Bakery staff must be able to free a print head by hand, yet the head may not rise when a rubber cap pushes up on it with 2 N. Each head stands in a pocket 29 mm wide, open at the top. In both side walls is a recess 1 mm deep, 19.6 long and 6 high. Taking the recess's upper edge as zero, the pocket's rim is at +20 mm, but at only +3 on the wall between the two pockets, and the top of the head is at +16; the head's neck is 19 mm wide and centred, reaches down to -8, and lies beside only the rear 6.3 mm of the recess's length. The part has to hold the head down from above, using those recesses. Two sit in each printer, which makes 200 a year, and they are worked at every head change among ink and sugar dust.

A snap is quickest for untrained hands, so the latch is a bridge with two sprung legs and a central foot that lands on the head. I print it in PETG on its side, so that the legs bend along the layers and not across them.

Each leg is 2 thick, 19 wide and 22 long from bridge to catch. Its barb has a 45° back that rides on the recess's edge with the leg still bent by 0.5 mm. That gives 3 x 2,000 x 12.7 x 0.5 / 22³ = 3.6 N sideways. With friction of 0.25, the two legs press the head down with about 4 N, twice what the cap needs. The neck carries only the rear 6 mm of the foot, from 3.5 behind the legs' middle, so the latch tips forward until its legs have twisted by 3.6 x 3.5 x 22 / (700 x 47) = 0.008 rad. That is half a degree and costs 0.03 of the 0.5 mm, so the 4 N stands.

To come off, the legs bend 1.1 mm. That takes a pull of about 26 N and strains them by 0.7 %, which PETG bears repeatedly. A lip, 18 wide and 3 long, gives the finger its hold.

CAD program (build123d, mm):

```python
"""Latch. Snaps down over a cartridge; its legs are drawn free. The barbs' 45 degree backs ride on the catches and press the cartridge on the floor with about 4 N.
They let go when the lip is pulled up with about 26 N.
z counts from the recess's lower edge, so the brief's zero, its upper edge, lies at z = 6. The lip points to the rear, along +x."""

from build123d import *

CARRIAGE_Z = (-35.6, 26)
POCKET_W = 29
CARTRIDGE_TOP = 22
LATCH_X, LATCH_TOP, LATCH_LEG, LATCH_CATCH, LATCH_BARB = (-51, -32), 35, 2, 6, 1.1
LATCH_PRELOAD = 0.5  # each leg stays bent this far under its catch
ADD = Mode.ADD


def about(middle, size):
    return middle - size / 2, middle + size / 2


def block(x, y, z, mode=ADD):
    """A box between the limits x, y and z."""
    with Locations((sum(x) / 2, sum(y) / 2, sum(z) / 2)):
        Box(abs(x[1] - x[0]), abs(y[1] - y[0]), abs(z[1] - z[0]), mode=mode)


def prism(plane, corners, length, mode=ADD):
    """A polygon on a plane, extruded along the plane's normal."""
    with BuildSketch(plane) as outline:
        Polygon(*corners, align=None)
    extrude(outline.sketch, length, dir=plane.z_dir, mode=mode)


out, barb, catch = POCKET_W / 2 - 0.2, POCKET_W / 2 + LATCH_BARB, LATCH_CATCH + LATCH_PRELOAD
half = [(5, CARTRIDGE_TOP), (5, CARRIAGE_Z[1] + 2), (out - LATCH_LEG, CARRIAGE_Z[1] + 2), (out - LATCH_LEG, 1), (out - 0.4, 1), (barb, LATCH_CATCH - 1.5), (barb, catch - LATCH_BARB),
        (out, catch + 0.2), (out, LATCH_TOP - 1.5), (out - 1.5, LATCH_TOP)]
with BuildPart() as latch:
    prism(Plane.YZ, half + [(-y, z) for y, z in reversed(half)], LATCH_X[1] - LATCH_X[0])
    block((0, LATCH_X[1] - LATCH_X[0] + 3), about(0, 18), (LATCH_TOP - 2.5, LATCH_TOP))

result = latch.part
```
